Electronics on the floor plate of a scrubbing robot sit right below water tanks and their hose joints. Design what keeps drips off them. Heights are from the floor plate; x is from the centre line, y positive to the rear. The units to cover lie within x ±194 and y −256 to −50 and are up to 58 high. Four posts, 90 high with M4 threads in their tops, stand at x ±205, y −232 and −70. Hoses cross above from 96 up, and one from 92.5 up at the corner x 214, y −46. Cables and one more hose pass close under the edges. A lift motor's housing, 36 wide, comes up through this level at the rear, reaching forward to y = −68 and rising and falling 30 mm in use. Stay within x ±217 and y −270 to −42. There is no load but its own weight. The water may hold detergent. 1,000 a year.

Only 6 mm lie between the post tops and the hoses, and 2.5 mm at one corner, so this is a flat sheet with lips folded down: 1.5 mm stainless 304, laser-cut and folded, which detergent water doesn't rust and which needs no coating. The hose at that corner clears the sheet by only 1 mm and must be tied 5 mm higher, or the edge will chafe it. The hose that passes under the edge at x −214 clears the sheet by less than 2 mm and must be tied 5 mm lower. At 428 × 216 mm it overhangs the units by at least 20 mm at the sides and a few millimetres front and rear. Four 4.5 mm holes take M4 screws into the posts. A notch in the rear edge, 52 wide and 28 deep, lets the lift motor's housing move, with 8 mm free at each side and 6 in front. Outward corners are rounded to 12 mm for the hands that fit it, also the two where the notch opens at the rear edge, which would be sharp points if they were cut square. Without its lips the sheet would sag about 0.8 mm under its own weight over the 410 mm between posts, and they only lessen that, so it needs no other folded edge for stiffness. Being flat, it sheds water over any edge, so whatever stands outside it must bear splashes. But detergent water also creeps round a flat edge and hangs beneath it, and the 4 to 6 mm of overhang at front, rear and notch are too little to keep those drops off the units. So the front and rear edges between x −195 and 195, and the notch's front edge, have lips folded down, 10 mm high with the sheet's thickness: the drops hang from these, 2.5 mm or more outside the units. The rear lip leaves out x −40 to 40, round the notch's mouth, where no unit lies beneath. A slit at each end of a lip lets it fold, and its lower corners are rounded to 4 mm. Six thin cables run within 5 mm under the sheet's edges: those in front, at x 70, 145 and 161, must be tied 12 mm lower, and those at the rear, at x −201, −108 and 200, 10 mm lower, to clear the lips by about 3 mm.

CAD program (CadQuery, mm):

```python
"""Drip guard. Here z is counted from the ground; the floor plate's top is at z = 232."""

import cadquery as cq

CLEAR = {3: 3.4, 4: 4.5, 5: 5.5, 6: 6.6, 8: 9}

FLOOR_Z = 226
FLOOR_T = 6
BAY_Z = FLOOR_Z + FLOOR_T
RAM_YS = (-12, 245)
RAM_MOTOR = 37
GUARD_X, GUARD_Y, GUARD_H, GUARD_T = 214, (-262, -46), 90, 1.5
GUARD_SCREWS = [(x, y) for x in (GUARD_X - 9, 9 - GUARD_X) for y in (-232, -70)]
NOTCH_Y = RAM_YS[0] - RAM_MOTOR - 25
GUARD_LIP_H, SLIT_W, SLIT_L = 10, 1.5, 4.5  # a lip's height with the sheet, and the slits that let it fold
# Creeping water drops from these lips, clear of the units: from x to x, outer face, way to the inner face
GUARD_LIPS = [((-195, 195), GUARD_Y[0], 1), ((-195, -40), GUARD_Y[1], -1), ((40, 195), GUARD_Y[1], -1), ((-24.5, 24.5), NOTCH_Y, -1)]

low, top = BAY_Z + GUARD_H, BAY_Z + GUARD_H + GUARD_T
guard = (
    cq.Workplane("XY", origin=(0, sum(GUARD_Y) / 2, low))
    .rect(2 * GUARD_X, GUARD_Y[1] - GUARD_Y[0])
    .extrude(GUARD_T)
    .edges("|Z")
    .fillet(12)
)

# room for the lift motor's housing
notch = cq.Workplane("XY", origin=(0, NOTCH_Y / 2, low)).rect(2 * 26, -NOTCH_Y).extrude(GUARD_T)
guard = (
    guard.cut(notch)
    .edges("|Z")
    .filter(lambda e: abs(e.Center().x) < 27 and e.Center().y > NOTCH_Y + 1)
    .fillet(12)  # the notch's mouth
)

for x, y, way in GUARD_LIPS:
    middle, length = (x[0] + x[1]) / 2, x[1] - x[0]
    lip = (
        cq.Workplane("XY", origin=(middle, y + way * GUARD_T / 2, top - GUARD_LIP_H))
        .rect(length, GUARD_T)
        .extrude(GUARD_LIP_H)
    )
    slits = (
        cq.Workplane("XY", origin=(middle, y + way * (SLIT_L - 1) / 2, low))
        .rarray(length + SLIT_W, 1, 2, 1)
        .rect(SLIT_W, SLIT_L + 1)
        .extrude(GUARD_T)
    )
    guard = guard.union(lip).cut(slits)

guard = guard.edges("|Y and <Z").fillet(4)  # the lips' lower corners

for z, r in ((low, GUARD_T), (top, 2 * GUARD_T)):  # inside and outside of the folds
    guard = (
        guard.edges("|X")
        .filter(lambda e: e.Length() > 40 and abs(e.Center().z - z) < 0.01)
        .fillet(r)
    )

screw_holes = (
    cq.Workplane("XY", origin=(0, 0, low))
    .pushPoints(GUARD_SCREWS)
    .circle(CLEAR[4] / 2)
    .extrude(GUARD_T)
)
guard = guard.cut(screw_holes)

result = guard
```
